A door leaf of 87 kg hangs on this frame upright. Insets run from the leaf's hinge edge inward, depths back from its landing face, heights from its middle, 1,028 mm over the floor.

- Leaf 2,000 mm high; edge steps at insets 18, 32, 46; seal faces at depths 19, 84, 97. Keep 5 mm beside steps, 4 mm behind seal faces.
- Frame back at depth 130; wall opening's edge at inset −40, to be covered.
- Closed corners with head and sill.
- Hinge axis at inset −15, depth 8; hinges at heights ±820, welded to the front face and backed by 4 mm angles. Each brings up to 1,850 N down and 765 N sideways.
- At the same heights, 12 mm pins on the leaf, at depth 68, reach inset −5.5 and swing out with it.
- Six trim clips for 8 mm holes: inset −22, heights ±190, ±570, ±950.
- Three 10 mm anchors: depth 70, heights 0, ±700; collars to 18 mm. They bear on 4 mm plates, welded across the jamb's open back at inset −28.
- Yearly need: 2,000.

The hinge loads are local, and 4 mm angles back them. The jamb itself can therefore be 1.5 mm DC01 sheet, laser-cut, folded on the brake and powder-coated with the welded frame.

Its stepped section follows the leaf: webs at insets 13, 27 and 41, lands at depths 23, 88 and 101. The face flange reaches inset −60, which covers the wall joint by 20 mm and gives the hinges a flat face to be welded to.

The leaf's pins need slots, not round holes. A pin leaves the web on an arc about the hinge axis, and its tip moves some 6 mm toward the landing before it is clear. Each slot is 15 mm high and 21 mm deep, centred at depth 65. That gives the shut pin 1.5 mm behind it and 7.5 mm in front.

The six 8 mm clip holes go through the face flange, and three 20 mm holes in the first web let the anchors and their collars through.

CAD program (CadQuery, mm):

```python
"""Hinge jamb. X runs down from the leaf's middle, so a height is -X; Y is the inset, Z the depth."""

import math
import cadquery as cq

LEAF_H = 2000
LEAF_Z = 28
SHEET = 1.5
FRAME_R = 4
WEBS = (18, 32, 46)  # insets of the leaf's three steps
LANDS = (19, 84, 97)  # depths of the faces that press the seals
GAP = 5
SEAL_GAP = 4
REBATE = WEBS[0] - GAP  # inset of the frame's first web
FRAME_FACE, FRAME_BACK, FRAME_FLANGE, FRAME_RETURN = LANDS[0] + SEAL_GAP, 130, 60, 26
CLIP_HS = range(-950, 951, 380)
CLIP_INSET = -22
CLIP_D = 8
ANCHOR_HS = (-700, 0, 700)
ANCHOR_DEPTH = 70
CAP_D = 20
HINGE_HS = (-820, 820)
STUD_Y = 68
STUD_SLOT, STUD_SWING = (15, 21), 3  # the pins swing out toward the landing


def block(x0, x1, y0, y1, z0, z1):
    return cq.Workplane("XY", origin=(x0, y0, z0)).box(x1 - x0, y1 - y0, z1 - z0, centered=False)


HALF = SHEET / 2
STAIR = [(u, y) for u, a, b in zip(WEBS, LANDS, LANDS[1:]) for y in (a, b)]
FRAME_SECTION = [*((u - GAP - HALF, y + SEAL_GAP + HALF) for u, y in (*STAIR, (WEBS[-1], LANDS[-1]))),
                 (WEBS[-1] - GAP - HALF, FRAME_BACK - HALF), (HALF - LEAF_Z, FRAME_BACK - HALF), (HALF - LEAF_Z, FRAME_BACK - FRAME_RETURN)]


def folded(section, length, r):
    """A sheet bent square along the section, from the YZ plane; the outline runs up one side and back down the other."""
    outline = cq.Workplane("YZ")
    for path in (section, section[::-1]):
        points = [cq.Vector(*p) for p in path]
        legs = [(q - p).normalized() for p, q in zip(points, points[1:])]
        start = points[0] + cq.Vector(-legs[0].y, legs[0].x) * HALF
        end = points[-1] + cq.Vector(-legs[-1].y, legs[-1].x) * HALF
        outline = outline.moveTo(start.x, start.y) if path is section else outline.lineTo(start.x, start.y)
        for corner, a, b in zip(points[1:], legs, legs[1:]):
            centre = corner + (b - a) * (r + HALF)
            radius = r if a.cross(b).z > 0 else r + SHEET
            bend = centre - b * radius
            outline = outline.lineTo(bend.x, bend.y).threePointArc(
                centre + (a - b) * (radius / math.sqrt(2)), centre + a * radius)
        outline = outline.lineTo(end.x, end.y)
    return outline.close().extrude(length)


def mitred(section, length, r):
    """The flats meet at 45 degrees and the webs corner to corner; only the bends that turn inward are relieved."""
    reach = r + HALF
    mitre = (
        cq.Workplane("XY")
        .polyline([(0, -FRAME_FLANGE), (length / 2 + FRAME_FLANGE, -FRAME_FLANGE),
                   (length / 2 - FRAME_FLANGE, FRAME_FLANGE), (0, FRAME_FLANGE)])
        .close()
        .extrude(2 * FRAME_BACK)
    )
    piece = folded(section, length / 2 + FRAME_FLANGE, r).intersect(mitre)
    for (u, y0), (v, y1) in zip(section, section[1:]):
        if u == v:
            piece = piece.cut(block(length / 2 - u - HALF, length, u - reach, u + reach, min(y0, y1) - HALF, max(y0, y1) + HALF))
    for (before, _), (u, y), (after, _) in zip(section, section[1:], section[2:]):
        if max(before, after) > u:
            piece = piece.cut(block(length / 2 - u - reach, length, u - HALF, u + reach, y - reach, y + reach))
    return piece.mirror("YZ", union=True)


def web(inset):
    """A sketch plane in a web: x along the piece, y the depth."""
    return cq.Workplane("XZ", origin=(0, inset, 0))


piece = mitred([(-FRAME_FLANGE, FRAME_FACE + HALF), *FRAME_SECTION], LEAF_H, FRAME_R)
piece = piece.cut(block(LEAF_H / 2 + LEAF_Z, LEAF_H, -2 * FRAME_FLANGE, 0, 0, 2 * FRAME_BACK))

result = (
    piece
    .copyWorkplane(web(REBATE))
    .pushPoints([(h, ANCHOR_DEPTH) for h in ANCHOR_HS])
    .circle(CAP_D / 2)
    .cutBlind(SHEET)
    .copyWorkplane(web(REBATE))
    .pushPoints([(h, STUD_Y - STUD_SWING) for h in HINGE_HS])
    .slot2D(STUD_SLOT[1], STUD_SLOT[0], 90)
    .cutBlind(SHEET)
    .copyWorkplane(cq.Workplane("XY", origin=(0, 0, FRAME_FACE)))
    .pushPoints([(h, CLIP_INSET) for h in CLIP_HS])
    .circle(CLIP_D / 2)
    .cutBlind(SHEET)
)
```
